- Leads a robot's cables up through its oil-filled swing drive, and keeps oil and cables apart.
- Datum: the underside of the reducer's fixed carrier; heights are upward.
- Carrier: Ø100 bore, four M6 threads on Ø114 in the underside. This joint must hold oil.
- Around the tube, from height 150 up: a gear hub with a Ø95 bore, spinning at up to 860 rpm.
- Near the top: a 90 × 110 × 12 lip seal in the turret, its lip at height 257, turning slowly round the tube.
- From above: a Ø74 cable gland reaches down to height 207. Its flange lies at height 267.
- The cables twist and rub at the lower mouth as the robot swings ±165°.
- 300 a year.

Everything follows from the Ø90 that the seal runs on. It leaves 2.5 mm to the spinning hub, and a Ø80 bore leaves 3 mm round the gland's neck with a 5 mm wall. The tube ends at 265 mm, above the seal's lip and 2 mm below the gland's flange.

It carries hardly any load, so it is turned from hollow aluminium bar, whose bore stays as drawn. Bare aluminium would wear under a seal lip; the tube is hard anodised.

At the bottom, a Ø99.9 spigot 18 mm long centres it in the carrier and holds an O-ring in a groove. A Ø130 × 8 mm flange takes the four screws from below.

The lower mouth is rounded with 6 mm, so that the moving cables meet no edge. The upper one, which surrounds the gland's neck, has 2 mm: the taper outside leaves the end only 2.75 mm wide, too little for 3 mm.

The seal comes down over the upper end lip first. A 0.8 mm chamfer would narrow the outer edge only to Ø88.4, so the lip could fold back or be cut. So this edge is a smooth taper from Ø90 to Ø85.5 over the top 4 mm, 29° to the axis. A 1 mm round blends it into the Ø90, more than 3 mm above the lip's place.

The model, in OpenSCAD:

```openscad
// Cable tube.

$fn = 180;

LEAD_IN = 0.8;
EASY = 0.1;
CLEAR_6 = 6.6;
TUBE_SEAL_BORE = 90;
GROOVE_W = 4.3;
GROOVE_DEPTH = 2.8;
GROOVE_AT = 9;
WAIST_Z = 190;
TUBE_TOP = 455;
TUBE_BORE = 80;
TUBE_FLANGE = 130;
TUBE_FLANGE_H = 8;
TUBE_PCD = 114;
WAIST_HOLLOW = 100;
LIP_TAPER_D = 85.5;  // the seal is pushed over the upper end lip first
LIP_TAPER_H = 4;
ENTRY_R = 6;
LIP_R = 1;
EXIT_R = 2;
eps = 0.01;

top = TUBE_TOP - WAIST_Z;
pilot = WAIST_HOLLOW - EASY;
lip_angle = atan2((TUBE_SEAL_BORE - LIP_TAPER_D) / 2, LIP_TAPER_H);

function arc(x, z, r, from, to, steps = 24) =
    [for (i = [0:steps]) let (a = from + (to - from) * i / steps) [x + r * cos(a), z + r * sin(a)]];

module half_section() {
    polygon(concat(
        arc(TUBE_BORE / 2 + ENTRY_R, ENTRY_R - TUBE_FLANGE_H, ENTRY_R, 180, 270),
        [
            [TUBE_FLANGE / 2 - LEAD_IN, -TUBE_FLANGE_H],
            [TUBE_FLANGE / 2, LEAD_IN - TUBE_FLANGE_H],
            [TUBE_FLANGE / 2, -LEAD_IN],
            [TUBE_FLANGE / 2 - LEAD_IN, 0],
            [pilot / 2, 0],
            [pilot / 2, 2 * GROOVE_AT - LEAD_IN],
            [pilot / 2 - LEAD_IN, 2 * GROOVE_AT],
            [TUBE_SEAL_BORE / 2, 2 * GROOVE_AT]
        ],
        arc(TUBE_SEAL_BORE / 2 - LIP_R, top - LIP_TAPER_H - LIP_R * tan(lip_angle / 2), LIP_R, 0, lip_angle),
        [[LIP_TAPER_D / 2, top]],
        arc(TUBE_BORE / 2 + EXIT_R, top - EXIT_R, EXIT_R, 90, 180)
    ));
}

module tube(bore, od, z0, z1) {
    translate([0, 0, z0])
        linear_extrude(z1 - z0)
            difference() {
                circle(d = od);
                circle(d = bore);
            }
}

// What an O-ring's groove takes out of a spigot that enters this seat.
module ring_groove(seat, z) {
    tube(seat - 2 * GROOVE_DEPTH, seat + 1, z - GROOVE_W / 2, z + GROOVE_W / 2);
}

module screw_holes() {
    for (a = [0:90:270])
        rotate([0, 0, a])
            translate([TUBE_PCD / 2, 0, -TUBE_FLANGE_H - eps])
                cylinder(d = CLEAR_6, h = TUBE_FLANGE_H + 2 * eps);
}

difference() {
    rotate_extrude() half_section();
    ring_groove(WAIST_HOLLOW, GROOVE_AT);
    screw_holes();
}
```
